Two plate heat exchangers hang side by side on one upright, a 32 mm square steel tube. Design the cross member that carries them; one sits at their upper studs and an identical one 320 mm lower. That makes 80 a year for 40 machines.

Measure from the upright's centreline. Each exchanger has two M8 studs at each level, at 67 and 127 mm, one exchanger to the left and one to the right. Insulating pads 90 wide and 50 high, centred at 97 mm, lie between exchanger and member. The studs stand 20 mm out of the pads, and each takes a nut 6.8 mm high.

A full exchanger weighs 16 kg, with its centre of mass 67 mm out from the face on which the pads bear. Allow three times its weight for a bump in transit. The place is indoors and may see condensate.

This is a flat bar with four holes, laser cut from 6 mm S235 and welded across the upright. It measures 290 × 50, so the pads bear on it over their full height and end 3 mm short of its tips.

The bump load is 16 × 9.81 × 3 = 471 N. Its overhang pulls the upper bar outward and pushes the lower one inward with 471 × 67 / 320 = 99 N, at 81 mm from the tube's side. That bends the 6 mm thickness to 99 × 81 / 300 = 27 MPa. Half the weight, 235 N, acts on the 50 mm depth and adds 8 MPa. Both are far below the steel's 235 MPa yield.

The holes are 10 mm for M8 studs. That leaves 1 mm all round for the position of two welded bars against four studs. Bar and nut together take 12.8 of the 20 mm of stud. The bar is powder coated with the frame.

The model, in CadQuery:

```python
"""Exchanger bar."""

import cadquery as cq

BOTH = (-1, 1)
STAND_Y = 122
BAR_L, BAR_W, BAR_T = 290, 50, 6
WATER_OUT = (194, 1258)
RETURN = (0, 1258)
HX_PORTS = (50, 466)
HX_STUDS = (60, 320)
HX_STUD_HOLE = 10
EVAPORATOR_Y, CONDENSER_Y = RETURN[0] + HX_PORTS[0] / 2, WATER_OUT[0] + HX_PORTS[0] / 2

bar = (
    cq.Workplane("XY")
    .box(BAR_L, BAR_W, BAR_T, centered=(True, True, False))
    .edges("|Z")
    .fillet(5)
    .faces(">Z")
    .workplane(origin=(0, 0, 0))
    .pushPoints([(y + s * HX_STUDS[0] / 2 - STAND_Y, 0) for y in (EVAPORATOR_Y, CONDENSER_Y) for s in BOTH])
    .hole(HX_STUD_HOLE)
)

result = bar
```
